- Closes the gap between a guided vehicle's equipment bay and its lift well, above a cross beam, and holds up the end of the deck.
- Stands on the beam's flat top, 50 mm back from the beam's well-side face, between two side beams 1,532.5 mm apart.
- A 34.9 mm square deck bearer lies along its top, 127 mm above the beam. One person may stand there.
- Two cradle brackets are welded against its well side, 512 mm each side of the centre line. Each takes up to about 9 kN when a loaded table rests there, mostly into the beam.
- Hoses pass on the centre line and cables 310 mm to one side, all 62.6 mm above the beam, in grommets for 50 mm holes. Seen from the well, the cables pass on the opposite side at the vehicle's other end.
- Dry indoor use, painted with the body.
- 40 a year.

The piece has to fill a long, low gap, hold up a bearer and let lines through. A flat plate welded along its edges does all three, so it is laser-cut from S355 and needs no bend.

It is 1,532.5 × 127 mm, the full opening, and stands under the middle of the bearer. The bearer is therefore supported along its whole length instead of spanning 1.5 m. At 4.76 mm the plate is thick enough to weld to the heavy beams and the cradle brackets.

Three 50 mm holes lie on the centre line and at ±310 mm. Only one outer hole is needed at each end of the vehicle, but with both cut, the same piece turned round fits either end. The unused one must get a blind grommet, as an open one leaves a 42 mm way through for a tool. About 38 mm of plate stays above and below each hole. The rest of the plate is left whole, as no line needs another opening. Even one open window of 90 × 100 mm would let a hand or a dropped tool get from the well to the live equipment in the bay.

CAD program (FreeCAD, mm):

```python
"""Partition. Its origin is the plate's middle, 63.5 above the cross beam; x runs across the vehicle and y points up."""

import FreeCAD as App
import Part
from FreeCAD import Vector

T5 = 4.76
T6 = 6.35
HALF_W = 925
BOTTOM = 30
IN_Y = HALF_W - T6
BEAM_H, BEAM_W = 279.4, 152.4  # a channel that the side wall closes into a box
BEAM_Y, BEAM_TOP = IN_Y - BEAM_W, BOTTOM + BEAM_H
CROSS = 152.4
GROMMET_D = 50
HOSE_HOLE_Z, CARRIER_HOLE_Y = 245, 310


z = HOSE_HOLE_Z - (BOTTOM + CROSS + BEAM_TOP) / 2
height = BEAM_H - CROSS
part = Part.makeBox(2 * BEAM_Y, height, T5, Vector(-BEAM_Y, -height / 2, -T5 / 2))
for y in (-CARRIER_HOLE_Y, 0, CARRIER_HOLE_Y):
    part = part.cut(Part.makeCylinder(GROMMET_D / 2, T5 + 2, Vector(y, z, -T5 / 2 - 1)))

result = part
Part.show(result)
```
